We need the left outer panel of a bench-top detector unit, 1,500 a year. It closes the side between base and top and holds one edge of the removable front cover.

Measure x back from the front seam, y left from the unit's middle, z up from its underside. The base's rim is at z = 16, the top's edge at z = 125. Behind both runs a gap for locating the panel, from y = 157.3 (steel case) to y = 160. In the lower gap, ribs 1.5 mm thick stand at x = 104 and 409, and air enters from x = 110 to 406. The case ends at x = 419. The front cover's flank lies at y = 172.5.

The cover's release tab has a half-round pad of 18.7 mm radius, centred on the seam at z = 70.35 and flush with the panel. Its two barbs, at z = 53.35 and 87.35, have their front faces at x = 17 and lie 2.95 to 4.95 mm inside the outer face. Weight from the units above must bypass the panel. Indoors; wiped clean.

This panel must stay put without carrying weight, and give the cover's barbs something to hook on. It is injection moulded in flame-retardant PC-ABS as a shallow tray, 424 mm long, 108.7 mm high and 14.9 mm deep, which leaves 0.3 mm under the top.

The skin is 2.5 mm. The tray is open to the front, where core and cavity shut on each other, so its inside leans 3 degrees against 1 degree outside; the rims therefore thin to 1.9 mm at their edge.

Lips 2.1 mm thick reach 5 mm into the lower gap and 4.7 mm into the upper one, where base, top and case trap them. The lower ones stop at x = 103 and start again at 410: they straddle the base's ribs with 0.25 mm of play and leave the air inlet free.

A half-round notch, 39 mm across, clears the pad. Beside it two lugs stand 2 mm in from the skin. Their rear faces lie 0.2 mm ahead of the barbs, which overlap them by 1.55 mm.

CAD program (build123d, mm):

```python
"""Detector left side."""

from functools import cache
from build123d import *

HEIGHT = {"Detector": 140, "Thermostat": 140, "Sampler": 200, "Pump": 180, "Degasser": 80, "Tray": 80}
UNITS = list(HEIGHT)
LINKED = UNITS[:4]
WALL, RIB, DRAFT, DEEP_DRAFT = 2.5, 1.5, 1, 0.6
COVE, SHUT_OFF = WALL / 2, 3  # radius of inside corners, and draft where core and cavity shut on each other
DEPTH = 422
SIDE_END = 424
LIP_END = 418
SIDE_Y = 172.5
LIP_Y = 157.6
BASE_H, TOP_H, LIP_H, PLAY = 16, 15, 5, 0.3
SIDE_RIM = 1.9  # the sides' walls thin to this at their edge
VENT_PITCH = 8.1
LEDGES = (104, 409)  # ribs that carry the case cover and locate the sides
TAB_PAD, SMALL_PAD = (0, 18.7), (-2, 15.7)  # middle behind the seam, radius
BARB_X = 17
BARB_Z = 17
BARB_H = 2
WING_X, WING_Y, WING_R, WING_TAB_Y = (41, 110), 205, 153, 203.6
GRILLE_ROWS, GRILLE_PITCH, GRILLE_X = 15, 5.9, (68, 157)
WING_SLOTS, SIDE_SLOTS = [(74, 87), (89.5, 106)], [(111.5, 124.5), (127, 150)]
EDGE_VENTS, EDGE_VENT, EDGE_VENT_Y = {"Sampler": 7, "Pump": 6}, 5, -164
CASE_X = (70, 419)
PANEL = CASE_X[0]
ADD, CUT = Mode.ADD, Mode.SUBTRACT


def at_x(x):
    return Plane.YZ.offset(x)


def at_y(y):
    return Plane.XZ.offset(-y)


def about(middle, size):
    return middle - size / 2, middle + size / 2


def drawn(sketch, plane, depth, taper=0, mode=ADD, cove=0):
    """Extrudes a sketch; its walls lean inward by taper, and cove rounds all corners beyond the sketch."""
    way = plane.z_dir * sum(plane.z_dir) * (1 if depth > 0 else -1)
    solids = extrude(sketch.sketch, abs(depth), dir=way, clean=False, mode=Mode.PRIVATE).solids()
    if taper:
        solids = [solid.draft(solid.faces().sort_by(Axis(plane.origin, way))[1:-1], Plane(origin=plane.origin, z_dir=way), taper) for solid in solids]
    if cove:
        solids = [solid.fillet(cove, solid.edges() - solid.edges().group_by(Axis(plane.origin, way))[0]) for solid in solids]
    return add(solids, mode=mode)


def pad(plane, u, v, depth, r=0, taper=0, mode=ADD, at=((0, 0),), cove=0):
    with BuildSketch(plane) as sketch:
        with Locations(*[(a + sum(u) / 2, b + sum(v) / 2) for a, b in at]):
            size = abs(u[1] - u[0]), abs(v[1] - v[0])
            RectangleRounded(*size, r) if r else Rectangle(*size)
    drawn(sketch, plane, depth, taper, mode, cove)


def pocket(*sizes, **more):
    pad(*sizes, mode=CUT, **more)


def boss(plane, d, depth, at=((0, 0),), taper=0, mode=ADD):
    with BuildSketch(plane) as sketch:
        with Locations(*at):
            Circle(d / 2)
    drawn(sketch, plane, depth, taper, mode)


def holes(*sizes, **more):
    boss(*sizes, mode=CUT, **more)


def belt(height):
    """The heights between which sides and front cover lie."""
    return BASE_H, height - TOP_H - PLAY


def waist(height):
    return sum(belt(height)) / 2


def side_form(height, inset=0, mode=ADD, wing=False):
    """Outside or, inset, hollow of a right side panel; it is open to the front."""
    rim, out, taper, cove = (SIDE_RIM, 25, SHUT_OFF, COVE) if inset else (0, 0, DRAFT, 0)
    z = about(waist(height), belt(height)[1] - BASE_H - 2 * rim)
    pad(at_y(-LIP_Y), ((WING_X[0] if wing else 0) - out, SIDE_END - rim), z, LIP_Y - SIDE_Y + inset, taper=taper, mode=mode, cove=cove)
    if not inset:
        fillet(edges().group_by(Axis.Y)[0].sort_by(Axis.X)[1:], 1.3)
    if wing:
        with BuildPart() as housing:
            pad(at_y(-LIP_Y), (WING_X[0] - out, WING_X[1] - rim), z, LIP_Y - (WING_TAB_Y - inset if inset else WING_Y + 1), taper=taper)
            boss(at_x(0), 2 * (WING_R - inset), DEPTH, [(WING_R - WING_Y, waist(height))], mode=Mode.INTERSECT)
            if inset:
                fillet(edges().filter_by_position(Axis.Y, -WING_Y, -SIDE_Y).filter_by_position(Axis.X, *WING_X), COVE)
        add(housing.part, mode=mode)


def grille_field(height, mode=ADD):
    """The sunk field in which the thermostat's grille lies."""
    with BuildPart() as field:
        pad(at_y(-180), (GRILLE_X[0], WING_X[1]), about(waist(height), 91), -30)
        holes(at_x(0), 2 * WING_R - 1, DEPTH, [(WING_R - WING_Y, waist(height))])
        pad(at_y(-SIDE_Y), (WING_X[1], GRILLE_X[1]), about(waist(height), 91), 0.5)
    add(field.part, mode=mode)


def edge_vents(unit, mode=ADD):
    """The row of openings in a side panel's rear edge."""
    rows = [(EDGE_VENT_Y, belt(HEIGHT[unit])[1] - 9 - VENT_PITCH * k) for k in range(EDGE_VENTS[unit])]
    pad(at_x(SIDE_END), about(0, EDGE_VENT), about(0, EDGE_VENT), -WALL - 0.5, mode=mode, at=rows)


def tab_place(unit):
    """The seam and the half width at which the release tabs lie."""
    return (WING_X[0], WING_TAB_Y) if unit == "Thermostat" else (0, SIDE_Y)


def tab_notch(unit, mode=ADD):
    (seam, skin), (x, r) = tab_place(unit), TAB_PAD if unit in LINKED else SMALL_PAD
    boss(at_y(4 - skin), 2 * r + 1.9, -8, [(seam + x, waist(HEIGHT[unit]))], SHUT_OFF, mode)


@cache
def make_side(unit):
    height, wing = HEIGHT[unit], unit == "Thermostat"
    (low, high), middle = belt(height), waist(height)
    seam, skin = tab_place(unit)
    with BuildPart() as side:
        side_form(height, wing=wing)
        side_form(height, WALL, CUT, wing)
        for x in ((PANEL, LEDGES[0] - 1), (LEDGES[1] + 1, LIP_END)):  # lips behind base and top
            pad(at_y(-LIP_Y), x, (low - LIP_H, low + 1), -2.1)
        pad(at_y(-LIP_Y), (45, LIP_END), (high - 1, high + LIP_H), -2.1)
        tab_notch(unit, CUT)
        catches = [(seam + BARB_X - 0.2, middle + s * BARB_Z) for s in (-1, 1)]  # the tab's barbs hook behind them
        pad(at_y(WALL + BARB_H - skin), (-RIB, 0), about(0, 9), -BARB_H - 0.5, at=catches)
        pocket(at_y(-SIDE_Y), (419, 420.5), (low + 4, low + 41), WALL + COVE)
        if unit in EDGE_VENTS:
            edge_vents(unit, CUT)
        if wing:
            pad(at_y(2 - SIDE_Y), about(WING_X[1] - 1, RIB), (low + 1, high - 1), SIDE_Y - 2 - LIP_Y, taper=DEEP_DRAFT)  # parts warm air from fresh
            grille_field(height, CUT)
            rows = [(0, middle + (k - GRILLE_ROWS // 2) * GRILLE_PITCH) for k in range(GRILLE_ROWS)]
            for start, slots in ((WING_Y - 11, WING_SLOTS), (SIDE_Y - 3, SIDE_SLOTS)):
                for x in slots:
                    pocket(at_y(-start), x, about(0, 3.4), -12, taper=DRAFT, at=rows)
    return side.part


unit = "Detector"

result = mirror(make_side(unit), Plane.XZ)
```
